The actuator that lifts a mower's snow blade hangs by an 8 mm pin between two equal lugs, and this is one of them. From the pin's axis, a flat upright steel pad lies 23 mm to the rear and reaches from 12 mm below the pin to 32 mm above it; the actuator's eye is 16 mm wide and needs 0.5 mm free on each side, and its housing begins 13 mm from the pin. The actuator pulls forward and down with up to 4,000 N, shared by the two lugs, at 35 to 52° below level as the blade moves, in snow and road salt, and 800 lugs are needed a year.

Each lug takes 2,000 N. In 4 mm S235 with a rounded end of 11 mm radius, the steel beside the 8.3 mm hole measures 13.7 × 4 mm, so it sees 2,000 / 55 = 36 MPa. The pin presses on its hole with 2,000 / (8 × 4) = 63 MPa. Both are low enough for years of play and shock.

The 11 mm radius also keeps the end 2 mm clear of the actuator's housing as it swings.

A downward pull tries to peel the lug's foot off the pad at the top. So the foot is 40 mm long and lopsided: 10 mm below the pin and 30 mm above it. That leaves 2 mm of pad at each end for the weld.

The shape is flat and the same from both sides, so one laser-cut piece makes the pair. It is welded on and powder coated with the chassis.

The model, in build123d:

```python
"""Nose lug. X points up and Y to the front."""

from math import asin, atan2, cos, degrees, hypot, radians, sin
from build123d import *

SIDES = (-1, 1)  # toward the foot's lower and upper end
PLATE = 4
BAR = 6
RAIL_H = 50
FRONT_X = -401
RAIL_TOP = 327
RAIL_Z = RAIL_TOP - RAIL_H / 2
PIN_HOLE = 8.3
LIFT_LUG_W = 22
BLADE_EYE = (-430, 292)
NOSE_LUG_FOOT = 40


def turned(point, angle, origin=(0, 0)):
    """A point of the sketch, turned anticlockwise and set off from origin."""
    a = radians(angle)
    return origin[0] + point[0] * cos(a) - point[1] * sin(a), origin[1] + point[0] * sin(a) + point[1] * cos(a)


def headings(rounds):
    """For circles (x, y, r) in anticlockwise order: the direction of the tangent from each to the next."""
    return [degrees(atan2(b[1] - a[1], b[0] - a[0]) + asin((a[2] - b[2]) / hypot(b[0] - a[0], b[1] - a[1]))) for a, b in zip(rounds, rounds[1:] + rounds[:1])]


def wrap(*rounds):
    """The outline of a band laid round circles (x, y, r), anticlockwise; r = 0 is a corner."""
    ways = headings(rounds)
    rim = lambda k, way: turned((0, -rounds[k][2]), way, rounds[k])
    with BuildSketch() as outline:
        with BuildLine():
            for k, way in enumerate(ways):
                if rounds[k][2]:
                    ThreePointArc(rim(k, ways[k - 1]), rim(k, way - (way - ways[k - 1]) % 360 / 2), rim(k, way))
                Line(rim(k, way), rim((k + 1) % len(rounds), way))
        make_face()
    return outline.sketch


def eye_lug(height, start, end):
    """A lug for an actuator's eye, with its pin at the origin and its foot, from start to end, toward -Y."""
    with BuildPart() as lug:
        with BuildSketch():
            add(wrap((start, -height, 0), (end, -height, 0), (0, 0, LIFT_LUG_W / 2)))
            Circle(PIN_HOLE / 2, mode=Mode.SUBTRACT)
        extrude(amount=PLATE / 2, both=True)
    return lug.part


result = eye_lug(FRONT_X - BAR - BLADE_EYE[0], *(RAIL_Z - BLADE_EYE[1] + s * NOSE_LUG_FOOT / 2 for s in SIDES))
```
